In the breaker's toggle, two parallel links push on the breaker levers through a common pin. Your hub joins the links to that pin.

From the middle plane, the links are centred 6.2 off on each side. They are 4 thick, permanently fixed to the hub and bored to suit it. The pin is hardened, 7.94 in diameter, and runs in two PTFE-lined bushes, 8 bore, 10 outside and 8 long, that press into the hub. The breaker levers' inner faces are 64 apart.

The links' far ends carry a knee pin that is loaded off centre, so the hub must hold them square. A fault puts 10 kN through the pair for half a cycle. The joint can't be greased in service. 400 a year.

To hold the knee square, the two bushes belong as far apart as the levers allow. The hub is therefore 63 long in the 64 gap, with a bush flush at each end.

That spread costs bending. The links push near the middle with 5 kN each, 21.3 from the bushes' centres, which makes 107 N m. On a tube 13.94 outside and 10 inside that is about 545 MPa. Structural steel would yield, so the hub is 42CrMo4 from bar sold at 30 HRC. The bushes see 5,000 / (8 x 8) = 78 MPa.

It is drilled, ground outside, and welded to the links with preheat. The bore is reamed to 10 only after that, so that both bushes line up. The peak stress lies at the welds, so the fault test has to confirm them.

CAD program (CadQuery, mm):

```python
"""Drive hub. Both drive links are welded on it; its two bushes, far apart, keep the knee pin square under its off-centre load."""

import cadquery as cq

PLATE = 4
PLAY = 0.06
CHEEK_Y = 34
DRIVE_HUB_D = 14
DRIVE_HUB_L = 2 * CHEEK_Y - PLATE - 1
TOGGLE_BUSH = (8, 10, 8)

result = (
    cq.Workplane("XZ")
    .circle((DRIVE_HUB_D - PLAY) / 2)
    .circle(TOGGLE_BUSH[1] / 2)
    .extrude(DRIVE_HUB_L / 2, both=True)
    .edges("%CIRCLE")
    .edges(cq.selectors.RadiusNthSelector(-1))
    .chamfer(0.3)
)
```
